Keep splashes (IP54) out of the joints between a gauge's sleeve and its two end caps. Seen in plan from the case's centre:

- Each cap has a recess 1 mm deep, closed by the sleeve's flat end. At its floor the recess is bounded by end arcs R20.3 about (±11.5, 0), a front arc R38.4 about (0, 14) and a straight back at y = 16.6.
- The sleeve's wall reaches 2 mm inward from its own outline, which lies 0.7 mm outside the recess's floor.
- Metal collars, 5.6 mm across, stand in both recesses at (±27.5, 0).
- In the upper cap only, a socket's flange 17.6 mm across sits at (15.5, -9.5).
- Cap and sleeve meet metal to metal, so the gap stays at 1 mm.
- The seal must stay in the cap while the case is open.
- 5 to 50 °C, baked at 70 °C.

Two per gauge, 6,000 a year; one shape for both ends is preferred.

With only light screws to close the joint, the seal has to be soft. I use closed-cell EPDM foam, 1.5 mm thick, which the 1 mm gap squeezes by 33%. An adhesive face holds it in the cap.

The outline runs 0.1 mm inside the recess's floor. The web is 3 mm wide, enough to handle and to stick, though the sleeve presses mainly on its outer 1.2 mm.

It passes outside the collars and the socket's flange with 0.1 mm of play. There the web narrows to 1.3 mm, which still covers the pressed strip but is the weakest place when the foam is handled. The notches end in 1 mm radii.

The notch for the socket does no harm in the lower cap, so one steel-rule die cuts both. Turned over, the same piece fits the lower end with its adhesive toward the cap.

The model, in CadQuery:

```python
"""Gasket."""

from math import hypot, sqrt
import cadquery as cq

END_X, END_R = 11.5, 21  # centre and radius of the end arcs
FRONT_Y = 14  # centre of the front arc
FRONT_R = END_R + hypot(END_X, FRONT_Y)
BACK_Y, CORNER_R = 18, 1.5
RECESS = 0.7
STOP_D = 5.6
GASKET_T, GASKET_W, GASKET_IN, GASKET_PLAY = 1.5, 3, 0.8, 0.1
SCREW_X = 27.5
SCREWS = [(-SCREW_X, 0), (SCREW_X, 0)]
SOCKET = (15.5, -9.5)
SHELL_FLANGE_D = 17.6


def outline(grow):
    """The case's plan inside the wall, as a plate. The back runs straight along the recess."""
    end_r, front_r = END_R + grow, FRONT_R + grow
    scale = front_r / hypot(END_X, FRONT_Y)
    blend_x, blend_y = END_X * scale, FRONT_Y - FRONT_Y * scale
    back = BACK_Y - RECESS + grow
    corner_x = END_X + sqrt(end_r**2 - back**2)
    return (
        cq.Workplane("XY")
        .moveTo(corner_x, back)
        .threePointArc((END_X + end_r, 0), (blend_x, blend_y))
        .threePointArc((0, FRONT_Y - front_r), (-blend_x, blend_y))
        .threePointArc((-END_X - end_r, 0), (-corner_x, back))
        .close()
        .extrude(GASKET_T)
        .edges("|Z")
        .edges(">Y")
        .fillet(CORNER_R)
    )


gasket = outline(-GASKET_IN).cut(outline(-GASKET_IN - GASKET_W))
for (x, y), across in [*((at, STOP_D) for at in SCREWS), (SOCKET, SHELL_FLANGE_D)]:  # it passes outside the collars and the socket
    radius = across / 2 + GASKET_PLAY
    gasket = gasket.cut(cq.Workplane("XY").center(x, y).circle(radius).extrude(GASKET_T))
    gasket = (
        gasket.edges("|Z")
        .filter(
            lambda e: abs(hypot(e.Center().x - x, e.Center().y - y) - radius) < 0.01
            and abs(e.Center().y - y) > 0.1
        )
        .fillet(1)
    )

result = gasket
```
